The neck joins a toy's posable head to its body. Datum: swivel axis at the body's seat; forward and up, mm.
- Body socket: 6.7 mm bore, 11.4 deep. A half ring standing 2.75 above the seat fills the rear 180°; against it the neck must stop after 15° to the left and 30° to the right.
- An O-ring, 5 x 1, gives the swivel friction.
- Tilt axis: across the head, 12.4 forward and 21.6 up. The head leaves 46 mm for the neck.
- From each end comes an ear peg, 3.8 mm with flats 3.0 apart; it must not turn, and its barbs catch 5 deep.
- The head's slot is 8 wide. Its stops meet flat faces 3 mm either side of a line through the tilt axis, rising forward at 50°.
- Load: 30 N down on the tilt axis.

The push of 30 N, 12.4 mm off the swivel, gives 372 N·mm, and the part has to plug, stop and hold two axes. ABS, moulded, does all of that in one piece.

The arm rises, then leans forward at 50 degrees. It is 6 mm deep, as the head's stops need, and 7 mm wide. Pockets from both sides leave a 1.4 mm web and similar walls. That section sees about 10 MPa.

The peg is 6.45 mm across and 11 mm long, with a groove 5 mm across at its bottom for the O-ring. The socket holds the tip with 372 / 11 = 34 N, which gives 240 N·mm at the groove, 7.1 mm higher. That is about 21 MPa, the highest in the part and half of what ABS bears.

The collar is a 135 degree sector. In the 180 degrees that the half ring leaves free it can swing 45, and its ends are set for 15 and 30.

The crossbar is 45.5 mm long. Its end holes have flats 3 mm apart that key the ears, and windows behind them give the barbs a ledge.

The model, in build123d:

```python
"""Neck. It swivels about its y, which is the height above the table; the head tilts about a line along z.

The brief's datum, the seat, lies at y = 83. Forward is -x, and left is +z.
"""

from math import cos, radians, sin, tan
from build123d import *

WALL = 1.2
DRAFT, FINE_DRAFT = 1, 0.7  # degrees; the less on hubs, ribs and core pins
LEAD = 0.3  # lead-in chamfer
PLAY = 0.25  # running clearance, on a diameter and at each face
SOCKET = 3.8
LEDGE = 5
RING_D, RING_CORD, RING_SQUEEZE, RING_GROOVE = 5, 1, 0.2, 1.4  # O-ring 5 x 1, the friction of the head's axes
RING_SEAT = RING_D + 2 * RING_CORD * (1 - RING_SQUEEZE)
WEB = 1.4
NECK_SEAT_Z = 83
NECK_SOCKET, NECK_COLLAR_D, NECK_COLLAR_H = RING_SEAT + 0.1, 10, 3
NECK_PEG_L, NECK_CORE, NECK_RING_Z = 11, 2.6, 78.4
NECK_W, NECK_T, NECK_SLANT, NECK_REACH = 6, 7, 50, 12.4
TILT_Z = 104.6
TRUNNION_D, TRUNNION_Y, TRUNNION_FLATS = 6.6, 22.75, 3
PAN_AWAY = -30
PAN_TOWARD = 15


def polar(radius, angle, origin=(0, 0)):
    return origin[0] + radius * cos(radians(angle)), origin[1] + radius * sin(radians(angle))


def block(x0, x1, y0, y1, z0, z1, mode=Mode.ADD):
    """A box between limits, in the part at hand."""
    with Locations(((x0 + x1) / 2, (y0 + y1) / 2, (z0 + z1) / 2)):
        Box(abs(x1 - x0), abs(y1 - y0), abs(z1 - z0), mode=mode)


def turned(*outline):
    """A solid of revolution about z, from (radius, z) corners."""
    with BuildPart() as solid:
        with BuildSketch(Plane.XZ):
            Polygon(*outline, align=None)
        revolve(axis=Axis.Z)
    return solid.part


def drafted(sketch, start, end, taper=DRAFT, edge=0):
    """The sketch at its full size on z = start, narrowing toward z = end, where its rim may be rounded."""
    solids, way = [], 1 if end > start else -1
    for face in sketch.faces():
        with BuildPart() as solid:
            extrude(face.moved(Pos(0, 0, start)), abs(end - start), dir=(0, 0, way))
            draft(solid.faces().filter_by(Plane.XY, reverse=True), Plane((0, 0, start), z_dir=(0, 0, way)), taper)
            if edge:
                fillet(solid.edges().group_by(Axis.Z)[-1 if way > 0 else 0], edge)
        solids += solid.solids()
    return Part(solids)


def post(diameter, start, end, taper=DRAFT):
    """A round boss or core pin that narrows from start to end."""
    return turned((0, start), (diameter / 2, start), (diameter / 2 - abs(end - start) * tan(radians(taper)), end), (0, end))


def peg(diameter, root, tip, taper=0):
    """A pin with a lead-in at its tip: straight if it grips, drafted if it runs."""
    r, lead = diameter / 2 - (abs(tip - root) - LEAD) * tan(radians(taper)), LEAD if tip > root else -LEAD
    return turned((0, root), (diameter / 2, root), (r, tip - lead), (r - LEAD, tip), (0, tip))


trunnion, bend = (-NECK_REACH, TILT_Z), (0, TILT_Z - NECK_REACH * tan(radians(NECK_SLANT)))
collar_top, tip = NECK_SEAT_Z + NECK_COLLAR_H, NECK_SEAT_Z - NECK_PEG_L

def arm(width, foot, end):
    half, mitre = width / 2, width / 2 * tan(radians(45 - NECK_SLANT / 2))
    with BuildSketch() as outline:
        Polygon((-half, foot), (half, foot), (half, bend[1] + mitre), polar(half, 90 - NECK_SLANT, end),
                polar(half, 270 - NECK_SLANT, end), (-half, bend[1] - mitre), align=None)
    return outline.sketch

with BuildPart() as neck:
    with BuildSketch(Plane.XZ.offset(-NECK_SEAT_Z)) as collar:  # a sector, whose ends stop the swivel
        Circle(NECK_COLLAR_D / 2)
        Polygon((0, 0), polar(NECK_COLLAR_D, 90 + PAN_TOWARD), polar(NECK_COLLAR_D, 180), polar(NECK_COLLAR_D, 270 + PAN_AWAY),
                align=None, mode=Mode.INTERSECT)
    extrude(collar.sketch, NECK_COLLAR_H, dir=(0, 1, 0))
    with Locations(Rot(-90, 0, 0)):
        add(post(NECK_SOCKET - PLAY, NECK_SEAT_Z, collar_top, taper=0))
        add(peg(NECK_SOCKET - PLAY, NECK_SEAT_Z, tip, taper=FINE_DRAFT))
        low, high = NECK_RING_Z - RING_GROOVE / 2, NECK_RING_Z + RING_GROOVE / 2
        add(turned((RING_D / 2, low), (NECK_SOCKET, low - 0.1), (NECK_SOCKET, high + 0.1), (RING_D / 2, high)), mode=Mode.SUBTRACT)
        add(post(NECK_CORE, tip, collar_top - WALL, taper=FINE_DRAFT), mode=Mode.SUBTRACT)
    with BuildSketch() as keyed:  # the flats keep the ears from turning
        Circle(SOCKET / 2)
        Rectangle(SOCKET, TRUNNION_FLATS, mode=Mode.INTERSECT)
    for way in (1, -1):
        ledge = TRUNNION_Y - LEDGE
        add(drafted(arm(NECK_W, collar_top - 0.1, trunnion), 0, way * NECK_T / 2))
        with Locations(trunnion):
            add(post(TRUNNION_D, 0, way * TRUNNION_Y, taper=FINE_DRAFT))
            add(drafted(keyed.sketch, way * ledge, way * TRUNNION_Y, taper=-FINE_DRAFT), mode=Mode.SUBTRACT)
            add(drafted(keyed.sketch, way * (ledge - WEB), way * WEB / 2, taper=FINE_DRAFT), mode=Mode.SUBTRACT)
            block(-TRUNNION_D, TRUNNION_D, -TRUNNION_FLATS / 2, TRUNNION_FLATS / 2, way * ledge, way * (ledge - WEB), Mode.SUBTRACT)  # for their barbs
        core = arm(NECK_W - 2 * WALL - 0.4, collar_top + 0.3, polar(TRUNNION_D / 2 + 0.3, -NECK_SLANT, trunnion))
        add(drafted(core, way * NECK_COLLAR_D / 2, way * WEB / 2), mode=Mode.SUBTRACT)

result = neck.part
```
